A servo motor's front bearing locates the whole rotor, so its outer ring must be held fast in the bracket. This part does the holding.

Requirements, measured from the face of the bracket's screw bosses:
- The outer ring is 32 mm across and stands 1.75 proud, or 0.12 less with the narrowest bearing. Its flat face runs from 28 to 31.4 across.
- The inner ring, 20.4 across, turns and must stay free.
- Four M2.5 threads lie on a 38 circle, at 45° and every 90°.
- The stator's resin begins 3.0 above the bosses; the room is 51.6 across.
- The rotor pushes the bearing against this part with up to 74 N.
- 100 C; 60,000 a year.

The clamp must always bear on the bearing and never on the bosses. I recess the underside 1.5 mm deep and 32.2 across, so the plate stands 0.25 clear of the bosses, and still 0.13 with the narrowest ring.

It is a plain ring, 48 across, 28 in the bore and 2.5 thick. The bore matches the inner edge of the bearing's flat face, so the 1 mm lip covers all of that face and keeps well clear of the inner ring. The top ends 2.75 above the bosses. Only 0.25 is left below the resin, so the screws are countersunk flush.

At 0.25 N m each screw pulls about 0.25 / (0.2 × 0.0025) = 500 N, together 2 kN against a thrust of 74 N.

A flat ring with straight holes presses and sinters well in steel. Underside and recess are then turned in one set-up, because the difference between them sets the gap.

The part in CadQuery (millimetres):

```python
"""Bearing retainer. z = 0 is its underside, 0.25 above the bosses' face, and z points away from them.

A size that ends in _AT is measured from the motor's mounting face, 6.25 below the bosses' face.
"""

import cadquery as cq

PILOT_H = 3
LIP_T = 2
LEAD_IN = 0.3
CLEARANCE = {1.6: 1.8, 2: 2.2, 2.5: 2.9, 3: 3.4}
FRONT_BEARING = (15, 32, 9, 20.4)
FRONT_BEARING_AT = LIP_T - PILOT_H
COLLAR_AT = FRONT_BEARING_AT + FRONT_BEARING[2]
RETAINER_PCD = 38
RETAINER_AT, RETAINER_T, RETAINER_BORE, RETAINER_D, RETAINER_SINK_D = 6.5, 2.5, 28, 48, 5.7
RETAINER_RECESS = (FRONT_BEARING[1] + 0.2, COLLAR_AT - RETAINER_AT)

recess, depth = RETAINER_RECESS
retainer = (
    cq.Workplane("XY")
    .circle(RETAINER_D / 2)
    .circle(RETAINER_BORE / 2)
    .extrude(RETAINER_T)
    .cut(cq.Workplane("XY").circle(recess / 2).extrude(depth))
    .faces("<Z")
    .edges(cq.selectors.RadiusNthSelector(0))
    .chamfer(LEAD_IN)
    .faces(">Z")
    .workplane(origin=(0, 0, RETAINER_T))
    .polarArray(RETAINER_PCD / 2, 45, 360, 4)
    .cskHole(CLEARANCE[2.5], RETAINER_SINK_D, 90)
)

result = retainer
```
